The dose of a pump is set by tilting its head with a micrometer. Your piece ties the micrometer's eye to the tilting frame.

Origin: the frame's hinge axis, at mid-width. "Out" is to the micrometer's side, "forward" is away from the motor.
- The frame's front face is 33 mm forward and ends 31.5 out. It has M3 threads 27.5 out, 5.5 either side of the middle.
- The pump's flange stands on the same face and ends 23 out.
- The eye's centre is 44 out and 38 forward. The eye is 8 across and 4 wide, with a 3.03 hole. The micrometer's body runs back from it towards the motor, and swings by 9 degrees as the head tilts.

Under the springs and the pump's pressure, the eye pushes forward on your piece with up to 65 N. Slack here shows in the dose. The piece is splashed with buffer. The pumps take 720 of these a year.

The eye lies 12.5 beyond the frame's edge, so the piece is a short arm with a fork at its end. It is milled from 304: a fork and a true cross bore in one solid piece add no slack, and the steel stands the buffer.

The foot is 5 thick and 21 wide. It starts 23.5 out, 0.5 clear of the pump's flange. A knuckle of radius 5 surrounds the eye's axis. The slot is 4.2 wide, which leaves the eye 0.1 on each side, and is cut right through from front to back, so the micrometer's neck can swing.

The bore is reamed to 2.98. It grips a standard 3 mm pin, and only the eye turns on it. The profile and this bore are made in one set-up, before the slot.

65 N pries on the heel with 65 x 20.5 / 4 = 333 N, shared by two M3 screws. The foot sees about 18 MPa between their holes.

The part in CadQuery (millimetres):

```python
"""Clevis."""

import cadquery as cq

FACE = 33
FLANGE_AF = 46
EYE = (44, 38)
KNUCKLE_R = 5
CLEVIS_W = 21
CLEVIS_T = 5
CLEAR = {2: 2.4, 2.5: 2.9, 3: 3.4, 4: 4.5, 5: 5.5, 6: 6.6}
LEAD_IN = 0.3
TIGHT = 0.02  # a hole that holds an m6 dowel is reamed this much under

CLEVIS_SCREWS = [(27.5, s * 5.5) for s in (-1, 1)]

CLEVIS_HEEL, CLEVIS_GAP, CLEVIS_ROOT = FLANGE_AF / 2 + 0.5, 4.2, 37

knuckle = cq.Workplane("XZ").center(*EYE).circle(KNUCKLE_R).extrude(CLEVIS_W / 2, both=True)

slot_end = EYE[0] + KNUCKLE_R
slot = (
    cq.Workplane("XY")
    .center((CLEVIS_ROOT + slot_end) / 2, 0)
    .slot2D(slot_end - CLEVIS_ROOT + CLEVIS_GAP, CLEVIS_GAP)
    .extrude(2 * FACE)
)

screws = (
    cq.Workplane("XY", origin=(0, 0, FACE))
    .pushPoints(CLEVIS_SCREWS)
    .circle(CLEAR[3] / 2)
    .extrude(CLEVIS_T)
)

result = (
    cq.Workplane("XY", origin=(CLEVIS_HEEL, 0, FACE))
    .box(EYE[0] - CLEVIS_HEEL, CLEVIS_W, CLEVIS_T, centered=(False, True, False))
    .union(knuckle)
    .edges("|Y")
    .edges(cq.selectors.NearestToPointSelector((EYE[0] - KNUCKLE_R, 0, FACE + CLEVIS_T)))
    .fillet(3.2)
    .cut(slot)
    .cut(screws)
    .faces(">Y")
    .workplane(origin=(EYE[0], 0, EYE[1]))
    .cskHole(3 - TIGHT, 3 - TIGHT + 2 * LEAD_IN, 90)
)
```
